Cargo of 1,000 kg is strapped down in a boat's hold by eight swivelling eyes with M12 x 18 threads. The forward eye on each side needs an anchorage between two aluminium frames whose facing sides are 541 mm apart. The eye stands 46 mm aft of the forward frame's face, with its seat level with the underside of the cargo floor, which partly covers this place. At 2 g each eye pulls about 2.5 kN, in any direction. Bilge water and salt reach it, and the boats need twenty of these a year.

The eye's thread decides the thickness. A flat bar 20 mm thick gives the M12 all of its 18 mm, one and a half diameters in aluminium, with no nut to hold under the floor. So this is a 40 x 20 mm bar of 6063-T6, sawn square to 541 mm and welded to both frames.

It lies flat with its top at the floor's underside, so the floor can pass over it. The single tapped hole goes right through, 46 mm from the forward end. Close to a frame, the pull bends the bar little: 2,450 N x 46 x 495/541 = 103 N m. Across the hole 28 mm of width is left, which gives 1.87 cm³ and 55 MPa.

The hole is on the bar's centreline, so the same piece fits port and starboard.

The model, in build123d:

```python
"""Fore rail."""

import math
from functools import cache
from typing import NamedTuple
from build123d import *

sin, cos, tan = (lambda angle, f=f: f(math.radians(angle)) for f in (math.sin, math.cos, math.tan))
Y = Vector(0, 1, 0)
Z = Vector(0, 0, 1)


class Bar(NamedTuple):
    """A sawn length of stock along Z. start, end: (mitre, bevel). holes: (at, along, diameter, depth)."""

    kind: str
    w: float
    h: float
    wall: float
    length: float
    start: tuple = (0, 0)
    end: tuple = (0, 0)
    holes: tuple = ()


FRAME_T = 4
FRAME_PITCH = 545
AFT_BULKHEAD_Y = 80
FORE_BULKHEAD_Y, BOW_FRAME_Y, BEAM_FRAME_Y, SHOULDER_FRAME_Y, HOLD_FRAME_Y, MIDSHIP_FRAME_Y = (AFT_BULKHEAD_Y - k * FRAME_PITCH for k in range(6, 0, -1))
LASHING_Y = (SHOULDER_FRAME_Y + 50, HOLD_FRAME_Y + 50, MIDSHIP_FRAME_Y - 50)
FORE_EYE_AT = (450, BEAM_FRAME_Y + 50)  # its rail lies under the floor's edge
LASHING_RAIL = Bar("rect", 40, 20, 0, 2 * FRAME_PITCH - FRAME_T, holes=tuple(((0, 10, y - SHOULDER_FRAME_Y - FRAME_T), -Y, 12, 20) for y in LASHING_Y))  # tapped M12
FORE_RAIL = Bar(*LASHING_RAIL[:4], FRAME_PITCH - FRAME_T, holes=(((0, 10, FORE_EYE_AT[1] - BEAM_FRAME_Y - FRAME_T), -Y, 12, 20),))


def rod(a, b, d, mode=Mode.ADD):
    add(Solid.make_cylinder(d / 2, (Vector(b) - a).length, Plane(a, z_dir=Vector(b) - a)), mode=mode)


def bore(a, b, d):
    rod(a, b, d, Mode.SUBTRACT)


def rounded(points, radii):
    """Lines and tangent arcs along an open run of corners."""
    points = [Vector(p) for p in points]
    edges, at = [], points[0]
    for a, b, c, r in zip(points, points[1:], points[2:], radii):
        u, v = (b - a).normalized(), (c - b).normalized()
        reach = r * tan(u.get_angle(v) / 2)
        if (b - u * reach - at).length > 1e-6:
            edges.append(Edge.make_line(at, b - u * reach))
        at = b + v * reach
        if r:
            edges.append(Edge.make_tangent_arc(b - u * reach, u, at))
    return edges + [Edge.make_line(at, points[-1])] * ((points[-1] - at).length > 1e-6)


def outline(corners):
    """A face from corners (x, y) or (x, y, fillet)."""
    points = [Vector(*c[:2]) for c in corners]
    radii = [c[2] if len(c) > 2 else 0 for c in corners]
    middle = (points[0] + points[-1]) / 2
    if 0 in radii:
        k = radii.index(0)
        return Face(Wire(rounded(points[k:] + points[: k + 1], radii[k + 1:] + radii[:k])))
    first, *others, last = rounded([middle, *points, middle], radii)
    return Face(Wire([*others, Edge.make_line(last @ 0, first @ 1)]))


def mirrored(half):
    return [*half, *((-c[0], *c[1:]) for c in reversed(half) if c[0])]


def section_of(kind, w, h, wall):
    with BuildSketch() as sketch:
        if kind in ("round", "tube"):
            Circle(w / 2)
            if wall:
                Circle(w / 2 - wall, mode=Mode.SUBTRACT)
        elif kind == "box":
            RectangleRounded(w, h, 1.5 * wall)
            RectangleRounded(w - 2 * wall, h - 2 * wall, 0.5 * wall, mode=Mode.SUBTRACT)
        elif kind == "channel":
            add(outline(mirrored([(w / 2, 0), (w / 2, h), (w / 2 - wall, h), (w / 2 - wall, wall)])))
        elif kind == "angle":
            Polygon((0, 0), (w, 0), (w, wall), (wall, wall), (wall, h), (0, h), align=None)
        else:
            Rectangle(w, h)
    return sketch.face()


@cache
def sawn(bar):
    with BuildPart() as piece:
        extrude(Pos(0, 0, -200) * section_of(*bar[:4]), bar.length + 400, Z)
        split(bisect_by=Plane((0, 0, 0), z_dir=(-tan(bar.start[0]), -tan(bar.start[1]), 1)))
        split(bisect_by=Plane((0, 0, bar.length), z_dir=(tan(bar.end[0]), tan(bar.end[1]), -1)))
        for at, along, d, depth in bar.holes:
            bore(at, along * depth + at, d)
    return piece.part


result = sawn(FORE_RAIL)
```
